Upright that stiffens the outer edge of a thin bulkhead between two cargo bays and holds the keepers that stop the bins from sliding out.

Measured from the bulkhead's middle plane, the floor, and the bins' outer face:

- The bulkhead is 1.5 mm sheet and ends 5 mm inside the outer face.
- Keepers lie on the outer face, each with an M4 screw 7 mm to one side of the middle plane, 78 and 500 mm above the floor.
- A foot gusset lies on the same face: M4, same side, 49 mm up.
- Bin runners pass 17 mm to either side of the middle plane.
- Bin tracks on the bulkhead end 34 mm inside the outer face.
- A roof angle begins 576 mm above the floor.
- Each keeper pulls outward with up to 250 N.

Needed: 80 a year, for outdoor use.

The post needs a flat face for the keepers and a leg to grip the bulkhead, both constant over its height. That is a tee, so it is sawn from a 6061-T6 extrusion and drilled in a jig.

The head is 26 mm wide, which leaves 4 mm to the runners on each side. It is 4 mm thick, so an M4 screw finds more than five threads without a nut that nobody could reach behind a bin. The screw line, 7 mm off the middle, passes beside the bulkhead sheet.

The 3 mm stem starts half the sheet's thickness off the middle, so it lies flat on the bulkhead while the head stays central. It ends 30 mm inside the outer face, 4 mm short of the tracks. Five 4 mm rivets hold it, 14 mm in from the sheet's edge. At 574 mm long, the post stops 2 mm under the roof angle.

The model, in OpenSCAD:

```openscad
// Bay post. The bulkhead's middle plane is x = 0, the floor lies at z = 686 and the bins' outer face at y = 360.

$fn = 96;

RIVET_HOLE = 4.1;  // for 4 mm rivets
SIDE_Y = 360;  // outer face of the bins and the post
RAIL_Z = 575;
RAIL_H = 108;
RAIL_TOP = RAIL_Z + RAIL_H;
BELLY_T = 3;
FLOOR_Z = RAIL_TOP + BELLY_T;
WEB_T = 1.5;
POST_TOP = 1260;
POST_W = 26;
POST_T = 4;
POST_STEM = 3;
POST_RIVETS = [for (z = [715, 850, 980, 1110, 1235]) [0, 341, z]];
POST_SCREW_X = -7;
TRACK_Z = [764, 1186];
GUSSET_SCREW_Z = 735;

// Rotations that lay a cylinder along an axis
ALONG_X = [0, 90, 0];
ALONG_Y = [-90, 0, 0];

// Holes along way, which reach so far to both sides of each point.
module holes(points, d, way, reach = 12) {
    for (p = points)
        translate(p)
            rotate(way)
                cylinder(d = d, h = 2 * reach, center = true);
}

POST_SECTION = [
    [POST_W / 2, SIDE_Y],
    [-POST_W / 2, SIDE_Y],
    [-POST_W / 2, SIDE_Y - POST_T],
    [WEB_T / 2, SIDE_Y - POST_T],
    [WEB_T / 2, SIDE_Y - 30],
    [WEB_T / 2 + POST_STEM, SIDE_Y - 30],
    [WEB_T / 2 + POST_STEM, SIDE_Y - POST_T],
    [POST_W / 2, SIDE_Y - POST_T]
];

module bay_post() {
    difference() {
        translate([0, 0, FLOOR_Z])
            linear_extrude(height = POST_TOP - FLOOR_Z)
                polygon(POST_SECTION);
        holes(POST_RIVETS, RIVET_HOLE, ALONG_X);
        holes([for (z = concat(TRACK_Z, [GUSSET_SCREW_Z])) [POST_SCREW_X, SIDE_Y, z]], 4, ALONG_Y, 6);
    }
}

bay_post();
```
